This is the foundation of a small steering drive. Origin on the lever's pivot, z = 0 at the top deck, x forward. It carries:

- the pivot pin, 1 × 8 mm, at x = 0, and a gear pin, 0.6 × 4.5 mm, at x = 9.57; each has one knurl near its lower end, 1.6 mm long and 0.08 mm larger than the pin
- a 4 × 8 mm motor hanging from the deck at x = 3.30, with two knurled 0.8 mm terminals beside it at y = ±3.5
- a spring coil of 2.05 mm inside diameter at x = -2.7, whose leg tips must be held 2.05 mm apart at x = -9.3

The lever's arm, 2.05 mm wide, runs aft just above the deck and must stop at 20° each way. A bracket caps the unit at z = 3.65. Its ears are 0.8 mm thick with 1.1 mm holes at x = -1.91, y = ±2.69. The motor can push the lever with 2.1 N mm. A hand can tilt the pivot pin with 31 N mm. 30,000 a year.

The ear holes lie 3.3 mm from the pivot, just where the arm arrives at full steer. Two posts there can stop the lever and also carry the bracket. At 20° the arm's centre line passes 1.87 mm from a post's axis. Less half the arm, that leaves a post of 1.7 mm diameter. The motor then presses it with only 2.1 / 2.7 = 0.8 N.

The posts' shoulders stand at z = 3.65 and fix the bracket's height. Thin studs above them pass through the ears and are heat-staked, so there are no screws. Unfilled nylon stakes well and grips pressed pins.

Both steel pins stand in blind bores 2.4 mm deep with a 0.6 mm floor, so they are simply pressed home. A ring 4 mm long holds half the motor's length. A short post centres the coil, and a peg 2.05 mm wide keeps the spring's tips apart. A 0.8 mm floor and upright ribs tie everything together.

The model, in build123d:

```python
"""Steering base. With the studs of its two posts staked over the bracket, or as moulded.
Origin on the lever's pivot, but the deck lies at z = -4.7 here: add 4.7 to get the brief's heights."""

import math
from build123d import *

GRIP = 0.01
RUN = 0.06
SNUG = 0.03  # a seat that locates without play: the motor's can
PLAY = 0.15  # end play between faces
LEAD = 0.15  # lead-in of bores and pegs
STAKE_T = 0.3  # a heat-staked head, on top of the bracket's ear
DRAFT = 0.6
WALL = 0.8  # floor, ribs, the motor's ring and the bracket's ears
PIN_D = 1
FINE_PIN_D = 0.6
PIN_FLOOR = 0.6
MODULE = 0.2
SUN = 9
BOSS_D = 2.6
SPINE_Z = -0.6
STEER = 20
WHEEL = 54
SECTOR_MODULE = 0.25
SECTOR = 69
SECTOR_PINION = 8
WHEEL_X = SECTOR_MODULE * (SECTOR_PINION + SECTOR) / 2 - RUN
SERVO_X = WHEEL_X + RUN / 2 - MODULE * (SUN + WHEEL) / 2
SERVO_D = 4
SERVO_L = 8
GEAR_T = 0.9
BRACKET_W = 3.3
BRACKET_Z = SPINE_Z - BRACKET_W / 2  # the bracket's underside; WHEEL_Z, LEVER_Z and STEER_BASE_Z are undersides too, DECK_Z is the base's top
WHEEL_Z = BRACKET_Z - 0.25 - GEAR_T
LEVER_Z = WHEEL_Z - 0.2 - GEAR_T
DECK_Z, STEER_BASE_H = LEVER_Z - 0.2, 3
STEER_BASE_Z = DECK_Z - STEER_BASE_H
CAP_Z = BRACKET_Z + 1.2
STEER_PIN_Z = STEER_BASE_Z + PIN_FLOOR  # both pins stand on their knurls in the base
COIL_X = -2.7
LEG_X = -9.3
ARM_W = 2.05
STOP_R = 3.3
STOP_D = 1.7
STUD_D = 1
STUD_HEAD_D = 1.7
STOP_ANGLE = STEER + math.degrees(math.asin((ARM_W + STOP_D) / 2 / STOP_R))
TERMINAL_Y = 3.5
TERMINAL_D = 0.8
SIDES = (1, -1)
UP = (Align.CENTER, Align.CENTER, Align.MIN)


def polar(radius, angle):
    return radius * math.cos(math.radians(angle)), radius * math.sin(math.radians(angle))


def block(x, y, z, mode=Mode.ADD):
    """A box between two values of each axis."""
    with Locations((sum(x) / 2, sum(y) / 2, sum(z) / 2)):
        Box(abs(x[1] - x[0]), abs(y[1] - y[0]), abs(z[1] - z[0]), mode=mode)


def peg(at, d, z0, z1, mode=Mode.ADD):
    """An upright round peg or hole from z0 to z1."""
    with Locations((*at, (z0 + z1) / 2)):
        Cylinder(d / 2, abs(z1 - z0), mode=mode)


def lead_in(at, d, z, way):
    """The chamfer at the mouth of a bore that opens upward (1) or downward (-1)."""
    with Locations(Plane((*at, z), z_dir=(0, 0, -way))):
        Cone(d / 2 + LEAD, d / 2, LEAD, align=UP, mode=Mode.SUBTRACT)


STOPS = [polar(STOP_R, 180 + side * STOP_ANGLE) for side in SIDES]
staked = True

low, shelf, ring = STEER_BASE_Z, STEER_BASE_Z + WALL, DECK_Z - SERVO_L / 2
post = lambda z: STOP_D / 2 + (LEVER_Z - z) * math.tan(math.radians(DRAFT))
with BuildPart() as part:
    with BuildSketch(Plane.XY.offset(low)):
        with Locations(((WHEEL_X + COIL_X) / 2, 0)):
            SlotCenterToCenter(WHEEL_X - COIL_X, BOSS_D + 0.2)
        with Locations(((LEG_X - WALL / 2) / 2, 0)):
            Rectangle(WALL / 2 - LEG_X, ARM_W)
        with Locations((SERVO_X, 0)):
            SlotCenterToCenter(2 * TERMINAL_Y, BOSS_D, rotation=90)
    extrude(amount=WALL)
    block((0, WHEEL_X), (-WALL / 2, WALL / 2), (low, DECK_Z - 0.3))
    peg((SERVO_X, 0), SERVO_D + 2 * WALL, ring, DECK_Z)
    peg((COIL_X, 0), ARM_W - 2 * PLAY, shelf, DECK_Z - PLAY)  # the spring's post
    block((LEG_X - WALL / 2, LEG_X + WALL / 2), (-ARM_W / 2, ARM_W / 2), (shelf, DECK_Z - PLAY))  # holds the spring's tips apart, just under the lever
    for side, at in zip(SIDES, STOPS):
        with Locations(Rot(0, 0, 180 + side * STOP_ANGLE)):
            block((0, STOP_R), (-WALL / 2, WALL / 2), (low, DECK_Z - 0.3))
        with Locations((*at, low)):
            Cone(post(low), post(CAP_Z), CAP_Z - low, align=UP)
        if staked:
            peg(at, STUD_D, CAP_Z, CAP_Z + WALL)
            peg(at, STUD_HEAD_D, CAP_Z + WALL, CAP_Z + WALL + STAKE_T)
        else:
            peg(at, STUD_D, CAP_Z, CAP_Z + WALL + STAKE_T * (STUD_HEAD_D / STUD_D) ** 2)
    if not staked:
        chamfer(part.edges().group_by(Axis.Z)[-1], LEAD)
    for x, d in ((0, PIN_D), (WHEEL_X, FINE_PIN_D)):
        peg((x, 0), BOSS_D, low, DECK_Z)
        peg((x, 0), d - GRIP, STEER_PIN_Z, DECK_Z, Mode.SUBTRACT)
        lead_in((x, 0), d - GRIP, DECK_Z, 1)
    peg((SERVO_X, 0), SERVO_D + SNUG, ring, DECK_Z, Mode.SUBTRACT)
    lead_in((SERVO_X, 0), SERVO_D + SNUG, ring, -1)
    for way in (-1, 1):
        peg((SERVO_X, way * TERMINAL_Y), TERMINAL_D - GRIP, low, shelf, Mode.SUBTRACT)
        lead_in((SERVO_X, way * TERMINAL_Y), TERMINAL_D - GRIP, low, -1)

result = part.part
```
